Two small targets, 4,000 a year, let the magnets in a sliding cassette hold it docked against plastic stop blocks. Each sits in a 3 mm thick plastic wall, which leans back from the stop plane at its foot so that its front is 0.1 behind that plane at the target's centre, and faces an N42 magnet, 10 in diameter and 5 thick, whose face ends up 0.5 mm beyond the stop plane; it must hold against 4.2 N of contact springs, must not be drawn out of the wall, and must not take the cassette's knocks. Buffer drips and ethanol reach its front.

The target has to be magnetic and resist buffer, which rules out both plain steel and the common 304 stainless. 430 does both, and passivating helps it further.

The shank is 10 mm across to match the magnet, with a knurl and a slight oversize so that it can be heat-set into the plastic. A small chamfer leads it in. It goes in from behind, and an 11.5 mm collar, 2 thick, bears on the wall's back, so the magnet pulls the slug tighter into its seat and never out.

The shank is 2.9 long and ends 0.25 behind the stop plane: 0.1 because it is shorter than the wall is thick, 0.1 for the wall's lean, and 0.05 because the collar meets the leaning back at its top edge first. The wall takes the knock, and the gap to the magnet is 0.75. I estimate 9 N of pull there, about twice the springs; this needs a test. The whole part is turned and parted off in one chucking.

The model, in build123d:

```python
"""Slug."""

from build123d import *

CHAMFER = 0.3
SLUG_D, SLUG_L, SLUG_COLLAR_D, SLUG_COLLAR_L, SLUG_PRESS = 10, 2.9, 11.5, 2, 0.08


def outline(corners):
    """A polygon; a corner with a third number is rounded to that radius."""
    with BuildSketch() as shape:
        Polygon(*dict.fromkeys(c[:2] for c in corners), align=None)
        for x, y, radius in (c for c in corners if len(c) == 3):
            fillet(shape.vertices().sort_by_distance((x, y))[0], radius)
    return shape.sketch


def turned(*corners):
    """A half section (radius, z) turned about z."""
    with BuildPart() as piece:
        with BuildSketch(Plane.XZ):
            add(outline(corners))
        revolve(axis=Axis.Z)
    return piece.part


r = (SLUG_D + SLUG_PRESS) / 2  # the knurl on the shank is drawn smooth

result = turned((0, -SLUG_COLLAR_L), (SLUG_COLLAR_D / 2, -SLUG_COLLAR_L), (SLUG_COLLAR_D / 2, 0), (r, 0),
              (r, SLUG_L - 2 * CHAMFER), (r - CHAMFER, SLUG_L), (0, SLUG_L))
```
